This arm takes the torque of an exoskeleton's joint drive, up to 120 N m, to a bar that runs down the leg. Datum is the joint's axis at the drive's output face: x down the leg, z away from it.

The drive's housing is a cylinder of 95 mm. It has M5 threads pointing outward 30° either side of x, at z = 35.5 and 45.5, and a 6 mm dowel on x at z = 40.5.

The bar's outer face is at z = 30. From x = 82 it has two lips, 24.2 mm apart and 2 high. M8 threads in it lie at x = 125 and 245. The first takes an M8 × 30 cap screw on a 16 mm washer, the second a hand knob with a 30 mm stud. The leg's length must adjust by 20 mm each way.

A cable runs along one side and needs M4 clips near x = 110 and 228. Light weight matters. 80 a year.

The bar's lips set the width at 24 mm, so the link slides between them and can't turn. At the drive it ends in a saddle that fits the 95 mm housing, with an ear at each side for two M5 screws. The dowel alone could pass the torque: 120 N m at 47.5 mm is 2.5 kN, or 89 MPa.

Beside the saddle the section is 24 × 21 mm. The full 120 N m gives 60 MPa there, modest for 6061-T6.

Two slots, 8.6 mm wide, allow 20 mm of adjustment each way. At the first, the link is 34 mm thick, and a 17 mm wide recess, 15 deep, sinks the washer and screw head. From x = 205 it drops to 21 mm, so the knob's 30 mm stud gets 9 mm into the bar.

M4 threads go in both sides, so one part serves either leg. It is milled from a block, tumbled and left bare.

CAD program (FreeCAD, mm):

```python
"""Outer link."""

import math
import FreeCAD as App
import Part
from FreeCAD import Vector

X = Vector(1, 0, 0)
Y = Vector(0, 1, 0)
Z = Vector(0, 0, 1)
BOTH = (1, -1)  # the link's two sides, +y and -y


def plain(at, along, d, depth):
    """A drilled hole."""
    return Part.makeCylinder(d / 2, depth, at, along)


def tapped(at, along, d, depth):
    return Part.makeCylinder(d / 2, depth, at, along)


def reamed(at, along, d, depth):
    head = d + 0.8
    core, deep = d - 0.2, depth + 0.5  # the drill that goes ahead of the reamer
    mouth = Part.makeCone(head / 2, d / 2, (head - d) / 2, at, along)
    bore = Part.makeCylinder(d / 2, depth, at, along)
    floor = Part.makeCylinder(core / 2, deep, at, along)
    tip = Part.makeCone(core / 2, 0, 0.3 * core, at + along * deep, along)
    return mouth.multiFuse([bore, floor, tip]).removeSplitter()


def polar(r, angle, z=0):
    return Vector(r * math.cos(math.radians(angle)), r * math.sin(math.radians(angle)), z)


DRIVE_R = 47.5
INNER_BAR_TOP = 82
LINK_Z, LINK_W, LINK_L = (30, 64), 24, 295
LINK_STEP_X, LINK_LOW_Z = 205, 51  # the link is thinner below this step, and at its ears
SADDLE_ANGLE, SADDLE_R, SADDLE_SCREW_Z = 30, 56, (35.5, 45.5)
CLAMP_X, LINK_ADJUST, CLAMP_SINK = (125, 245), 20, 15  # screw and knob clamp a link's length, 20 each way; it is set once to the leg, and is no joint
CLIP_X = (110, 228)
SADDLE_SCREWS = [(polar(1, s * SADDLE_ANGLE), z) for s in BOTH for z in SADDLE_SCREW_Z]
SADDLE_DOWEL = Vector(DRIVE_R, 0, sum(SADDLE_SCREW_Z) / 2)
OUTER_LINK_HOLES = [plain(way * SADDLE_R + Z * z, way * -1, 5.5, SADDLE_R - DRIVE_R + 0.5) for way, z in SADDLE_SCREWS]
OUTER_LINK_HOLES.append(reamed(SADDLE_DOWEL - X * 0.2, X, 6, 9))
OUTER_LINK_HOLES += [tapped(Vector(x, s * LINK_W / 2, LINK_Z[0] + 10), Y * -s, 4, 8) for x in CLIP_X for s in BOTH]


def block(x, y, z):
    """A box between two values on each axis."""
    return Part.makeBox(x[1] - x[0], y[1] - y[0], z[1] - z[0], Vector(x[0], y[0], z[0]))


def slot(x, width, z):
    """A slot along x, centred on x, between two heights."""
    r, x0, x1 = width / 2, x - LINK_ADJUST, x + LINK_ADJUST
    a, b = Vector(x0, -r, z[0]), Vector(x1, -r, z[0])
    c, d = Vector(x1, r, z[0]), Vector(x0, r, z[0])
    wire = Part.Wire([
        Part.LineSegment(a, b).toShape(),
        Part.Arc(b, Vector(x1 + r, 0, z[0]), c).toShape(),
        Part.LineSegment(c, d).toShape(),
        Part.Arc(d, Vector(x0 - r, 0, z[0]), a).toShape(),
    ])
    return Part.Face(wire).extrude(Z * (z[1] - z[0]))


half, turn = LINK_W / 2, math.radians(SADDLE_ANGLE)
height = LINK_Z[1] - LINK_Z[0]
ear = [polar(r, SADDLE_ANGLE) + polar(8, SADDLE_ANGLE + 90) for r in (DRIVE_R - 6, SADDLE_R)]
ear += [Vector((SADDLE_R - half * math.sin(turn)) / math.cos(turn), half, 0), Vector(LINK_L, half, 0)]

outline = [Vector(p.x, -p.y, LINK_Z[0]) for p in ear] + [Vector(p.x, p.y, LINK_Z[0]) for p in ear[::-1]]
part = Part.Face(Part.makePolygon(outline + outline[:1])).extrude(Z * height)
corners = [e for e in part.Edges if e.BoundBox.ZLength > 1 and abs(abs(e.CenterOfMass.y) - half) < 0.01]
part = part.makeFillet(8.5, corners)
part = part.cut(Part.makeCylinder(DRIVE_R, height, Vector(0, 0, LINK_Z[0])))  # saddle on the gear housing

for x in ((0, INNER_BAR_TOP), (LINK_STEP_X, LINK_L)):
    part = part.cut(block(x, (-50, 50), (LINK_LOW_Z, LINK_Z[1])))
for x in CLAMP_X:
    part = part.cut(slot(x, 8.6, LINK_Z))
part = part.cut(slot(CLAMP_X[0], 17, (LINK_Z[1] - CLAMP_SINK, LINK_Z[1])))
for hole in OUTER_LINK_HOLES:
    part = part.cut(hole)

result = part.removeSplitter()
Part.show(result)
```
